Hood over the place where a servo motor's power lead plugs in. It turns the cable to run forward along the motor and holds its gland.

Zero is the centre of a flat on the motor's side, 15 mm along x (forward) and 23 along y; z is outward. Just in front of the flat the motor's side stands 0.7 mm higher. The flat has M2 threads at (4.8, 8.5) and (-4.8, -8.5). The plug, 7.6 mm wide, stands 0.8 mm out of the centre. An earth screw with a 5 mm head sits at (-2.3, 6.7), 3 mm high, and its tag rises beside it. A 1 mm gasket goes underneath and wants a fifth of squeeze.

The cable is 6.2 mm thick with four 1.7 mm cores. Its gland nut has an M10 x 1 thread, 7 mm long, and presses an 8.8 mm rubber bush on the neck's end. Stay within 15 mm of the flat. IP54, 88 °C, cable tugs. 10,000 a year.

The hood has to be tough at 88 °C, insulate the phases and carry a thread, so it is moulded in PA6 with 30 % glass.

Its base is a 15 x 22 mm plate, 2.2 mm thick. Feet 0.8 mm high under the two screws stop the plate there, which squeezes the 1 mm gasket by a fifth. The hood's front reaches 1.5 mm past the flat and clears the motor's higher side by only 0.1 mm. Tolerances and paint can use that up, and the hood would then rest there instead of on its feet and squeeze the gasket too little. So the underside of those 1.5 mm must be raised by 0.5 mm, which leaves the gasket's face as it is. The hood is stepped in at those corners so that a screwdriver reaches the heads straight on. Inside, 1.6 mm walls, thicker at the front, leave one room for plug, earth tag and the bend of the cores. The top is 13.7 mm above the flat.

The neck's axis is 7.5 mm above the flat. Its bore, 6.7 mm at the mouth, passes the cable but gives the 8.8 mm bush a face to sit on. The M10 x 1 thread is cut after moulding, so a relief 1.5 mm wide lets the tool run out before the collar.

The model, in FreeCAD:

```python
"""Power outlet. z = 0 is the plate's underside, 0.8 mm above the motor's flat."""

import math
import FreeCAD as App
import Part
from FreeCAD import Vector

GASKET_GAP = 0.8
MOULD_R = 0.4
M2_CLEAR = 2.3
PLATE, PLATE_T, PLATE_R = (15, 22), 2.2, 1
OUTLET_SCREWS = [(4.8, 8.5), (-4.8, -8.5)]
FOOT_R = 1.9
BLOCK_H, BLOCK_WALL, BLOCK_STEP, BLOCK_NARROW, BLOCK_FRONT, BLOCK_R = 12.9, 1.6, 2.2, 6, 9, 1.2
GLAND_H, GLAND_COLLAR_D, GLAND_COLLAR_END = 6.7, 11.2, 12.8
GLAND_D = 10
GLAND_END = 18.5
GLAND_BORE = 6.5
GLAND_RELIEF_D, GLAND_RELIEF_W = 8.7, 1.5


def half_turn(corners):
    """Completes an outline that repeats after half a turn."""
    return corners + [(-x, -y) for x, y in corners]


def drafted(corners, height, angle):
    """A prism on z = 0 whose sides lean in by the angle.

    The corners are square and run anticlockwise.
    """
    lean = height * math.tan(math.radians(angle))
    base = [Vector(x, y, 0) for x, y in corners]
    count = len(base)
    sides = [(base[(i + 1) % count] - base[i]).normalize() for i in range(count)]
    inward = [Vector(-side.y, side.x, 0) for side in sides]
    top = [base[i] + (inward[i - 1] + inward[i]) * lean + Vector(0, 0, height) for i in range(count)]

    faces = [Part.Face(Part.makePolygon(base[::-1] + [base[-1]])), Part.Face(Part.makePolygon(top + [top[0]]))]
    for i in range(count):
        j = (i + 1) % count
        faces.append(Part.Face(Part.makePolygon([base[i], base[j], top[j], top[i], base[i]])))
    return Part.makeSolid(Part.makeShell(faces))


def rounded_box(length, width, height, radius, centre):
    """A box with round upright edges, centred over a point of its underside."""
    box = Part.makeBox(length, width, height, centre - Vector(length / 2, width / 2, 0))
    upright = [e for e in box.Edges if abs(e.Vertexes[0].Z - e.Vertexes[-1].Z) > height / 2]
    return box.makeFillet(radius, upright)


def corner_pads(screws, radius, z, height):
    """A pad round each screw that runs out over its corner."""
    return [
        rounded_box(4 * radius, 4 * radius, height, radius,
                    Vector(x + math.copysign(radius, x), y + math.copysign(radius, y), z))
        for x, y in screws
    ]


def outlet_plate(z, height):
    return rounded_box(*PLATE, height, PLATE_R, Vector(0, 0, z))


def outlet_feet():
    plate = outlet_plate(-GASKET_GAP, GASKET_GAP)
    return [plate.common(pad) for pad in corner_pads(OUTLET_SCREWS, FOOT_R, -GASKET_GAP, GASKET_GAP)]


def block_outline():
    """The power outlet's hood, stepped at the two screws."""
    x, y, narrow, step = PLATE[0] / 2, PLATE[1] / 2, BLOCK_NARROW, BLOCK_STEP
    return [(BLOCK_FRONT, -narrow), (BLOCK_FRONT, narrow), (step, narrow), (step, y), (-x, y), (-x, -narrow), (-step, -narrow), (-step, -y), (x, -y), (x, -narrow)]


ROOM_FRONT = PLATE[0] / 2 - BLOCK_WALL


def room_outline():
    """It stays a wall's width inside the plate all round."""
    y, narrow, step = PLATE[1] / 2 - BLOCK_WALL, BLOCK_NARROW - BLOCK_WALL, BLOCK_STEP - BLOCK_WALL
    return half_turn([(ROOM_FRONT, narrow), (step, narrow), (step, y), (-ROOM_FRONT, y)])


def outlet_room():
    return drafted(room_outline(), BLOCK_H - BLOCK_WALL, 1)


def inside_corners(part):
    """The sharp hollow edges, which a die or mould wants rounded."""
    x, y = PLATE[0] / 2, PLATE[1] / 2
    room = room_outline()
    # the room's outward corners, then the hood's steps and where it crosses the plate's front
    corners = room[:1] + room[2:5] + room[6:]
    corners += [(BLOCK_STEP, BLOCK_NARROW), (-BLOCK_STEP, -BLOCK_NARROW), (x, BLOCK_NARROW), (x, -BLOCK_NARROW)]

    def hollow(edge):
        if not isinstance(edge.Curve, (Part.Line, Part.LineSegment)):
            return False
        c = edge.CenterOfMass
        ceiling = abs(c.z - (BLOCK_H - BLOCK_WALL)) < 0.01
        # the hood's foot beside the screws, not along the plate's rim
        foot = abs(c.z - PLATE_T) < 0.01 and abs(c.x) < x - 1 and abs(c.y) < y - 1
        upright = any(abs(c.x - px) < 0.2 and abs(c.y - py) < 0.2 for px, py in corners)
        return ceiling or foot or upright

    return [e for e in part.Edges if hollow(e)]


def outlet_moulding():
    root = BLOCK_FRONT - BLOCK_WALL + 0.3
    along = Vector(1, 0, 0)

    block = drafted(block_outline(), BLOCK_H, 1)
    block = block.makeFillet(BLOCK_R, [e for e in block.Edges if abs(e.CenterOfMass.z - BLOCK_H) < 0.01])

    length = GLAND_COLLAR_END - root
    collar = Part.makeCone(GLAND_COLLAR_D / 2, GLAND_COLLAR_D / 2 - length * math.tan(math.radians(1)),
                           length, Vector(root, 0, GLAND_H), along)
    gland = Part.makeCylinder(GLAND_D / 2, GLAND_END - GLAND_COLLAR_END,
                              Vector(GLAND_COLLAR_END, 0, GLAND_H), along)
    gland = gland.makeChamfer(0.5, [e for e in gland.Edges if abs(e.CenterOfMass.x - GLAND_END) < 0.01])

    outlet = block.fuse(outlet_plate(0, PLATE_T)).removeSplitter()
    outlet = outlet.fuse(collar).removeSplitter()
    outlet = outlet.fuse(gland).removeSplitter()
    outlet = outlet.cut(outlet_room())

    depth = GLAND_END + 0.5 - ROOM_FRONT
    bore_r = GLAND_BORE / 2 + 0.1
    bore = Part.makeCone(bore_r, bore_r - depth * math.tan(math.radians(0.6)),
                         depth, Vector(GLAND_END, 0, GLAND_H), Vector(-1, 0, 0))
    outlet = outlet.cut(bore).removeSplitter()

    outlet = outlet.makeFillet(MOULD_R, inside_corners(outlet))
    outlet = outlet.multiFuse(outlet_feet()).removeSplitter()
    for x, y in OUTLET_SCREWS:
        outlet = outlet.cut(Part.makeCylinder(M2_CLEAR / 2, BLOCK_H, Vector(x, y, -GASKET_GAP - 1)))
    return outlet


relief_start = Vector(GLAND_COLLAR_END, 0, GLAND_H)
relief = Part.makeCylinder(GLAND_D, GLAND_RELIEF_W, relief_start, Vector(1, 0, 0))
relief = relief.cut(Part.makeCylinder(GLAND_RELIEF_D / 2, GLAND_RELIEF_W, relief_start, Vector(1, 0, 0)))

result = outlet_moulding().cut(relief).removeSplitter()
Part.show(result)
```
